Design the face plate of an engine stand's turning head. It ties four adjustable arms to the spindle.

Datum: the spindle's axis. The spindle is a 57.15 mm tube, welded into the plate. Right behind the plate lies a fixed sleeve, 70 mm in diameter, which the arms' fastenings must clear as the head turns. Each arm is a tube 25.4 mm wide, held by an M14 bolt with 28 mm washers, and reaches 102 mm from that bolt to the engine's bolt. The arms must swing, and each clamp must slide at least 50 mm. Engine bolt patterns are 300 to 350 mm wide, with the rows 150 to 200 mm apart.

Each arm's tip pushes or pulls with up to 5.5 kN, square to the plate. Black paint, 3,000 a year.

The arms try to bend the plate out of its plane, and stress there falls with the square of the thickness. I use S355 flat bar, 146 × 15.9 mm; 9.5 mm bar would be stressed 2.8 times as much. The bar's width gives two finished edges. It is sawn to 248 mm, and the openings are milled.

Four slots, 15 mm wide, let each M14 clamp slide 60 mm. The upper two are level, 37 mm above the axis. The lower two slant down and outward at 30 degrees, to spread the rows. With the clamps fully out, the arms reach 396 mm across.

The upper slots start 51.6 mm from the axis, so a 28 mm washer still clears the sleeve by 2.7 mm. At least 13.5 mm of metal remains beside every slot.

The bore is 57.5 mm, a close fit for welding the spindle from both sides. It sits 58 mm below the top edge, which leaves more plate for the slanted slots.

CAD program (CadQuery, mm):

```python
"""Mounting plate."""

from math import cos, radians, sin
import cadquery as cq

PLATE_T = 15.875
PLATE_W, PLATE_H, PLATE_TOP, PLATE_CORNER = 248, 146.05, 58, 2  # 5 3/4 inch flat bar
SPINDLE_D = 57.15
PLATE_BORE = SPINDLE_D + 0.35
SLOT_W, SLOT_L = 15, 60
SLOTS = [(36, 37, 0), (-36, 37, 180), (46, -33, -30), (-46, -33, 210)]  # inner end, direction


def along(x, y, angle, distance):
    return x + distance * cos(radians(angle)), y + distance * sin(radians(angle))


plate = (
    cq.Workplane("XY")
    .moveTo(0, PLATE_TOP - PLATE_H / 2)
    .rect(PLATE_W, PLATE_H)
    .extrude(PLATE_T)
    .edges("|Z")
    .fillet(PLATE_CORNER)
)
plate = plate.cut(cq.Workplane("XY").circle(PLATE_BORE / 2).extrude(PLATE_T))
for x, y, angle in SLOTS:
    slot = (
        cq.Workplane("XY")
        .moveTo(*along(x, y, angle, SLOT_L / 2))
        .slot2D(SLOT_L + SLOT_W, SLOT_W, angle)
        .extrude(PLATE_T)
    )
    plate = plate.cut(slot)

result = plate
```
